Our cross beams are 150 square tube with 10 walls, tops at 465 above the floor. They stand higher than the side frames, whose flat tops are at 395.

The tube's top wall stops 505 from the machine's centre line. From there the two side walls go on, cut to a slope of 23 degrees, down to the frame's top. That end is open, and the top wall's force has no way on. Close it.

The sloping edges sit so that a piece laid on them starts with its underside at height 456. Belt lugs pass overhead at about 517, and a slack belt sags lower. With all the payload on one beam, the moment at the start of the slope is 5.9 kN m. The piece will be welded, in the open, by hand. Four per chassis, 1,200 a year.

This is the top flange of the beam carried down a ramp, so it should match the wall it continues: S355 plate, 10 thick, laser cut. Starting at 456, its upper face comes out level with the tube's top.

The length is 160. The drop of 61 at 23 degrees needs 156, and 4 more forms the toe. That toe is ground underneath to the same 23 degrees, so it lies flat on the frame instead of standing on an edge.

I keep the width to 138 on a 150 beam. That leaves 6 of each side wall's edge bare, an open corner for the weld. All other edges stay square for the same reason.

The force is 5.9 kN m over about 140 of depth, or 42 kN. On 138 × 10 that is 31 MPa.

The part in CadQuery (millimetres):

```python
"""Beam cap. Its toe is bevelled underneath to lie flat on the frame; its square ends leave open grooves for the welds.

Drawn lying flat: x runs down the slope from the upper end, y across the beam from its middle, and z = 0 is the underside.
On the machine the origin sits 505 from the centre line and 456 above the floor.
"""

import math
import cadquery as cq

FRAME_TOP = 395
BEAM_TOP = 465
CAP_ANGLE = 23
CAP_T = 10
CAP_W = 138
CAP_TOE = 4
CAP_SLOPE, CAP_Z = math.tan(math.radians(CAP_ANGLE)), BEAM_TOP - 9
CAP_L = (CAP_Z - FRAME_TOP) / math.sin(math.radians(CAP_ANGLE)) + CAP_TOE

cap = (
    cq.Workplane("XZ")
    .polyline([(0, 0), (CAP_L - CAP_TOE, 0), (CAP_L, CAP_TOE * CAP_SLOPE), (CAP_L, CAP_T), (0, CAP_T)])
    .close()
    .extrude(CAP_W / 2, both=True)
)

result = cap
```
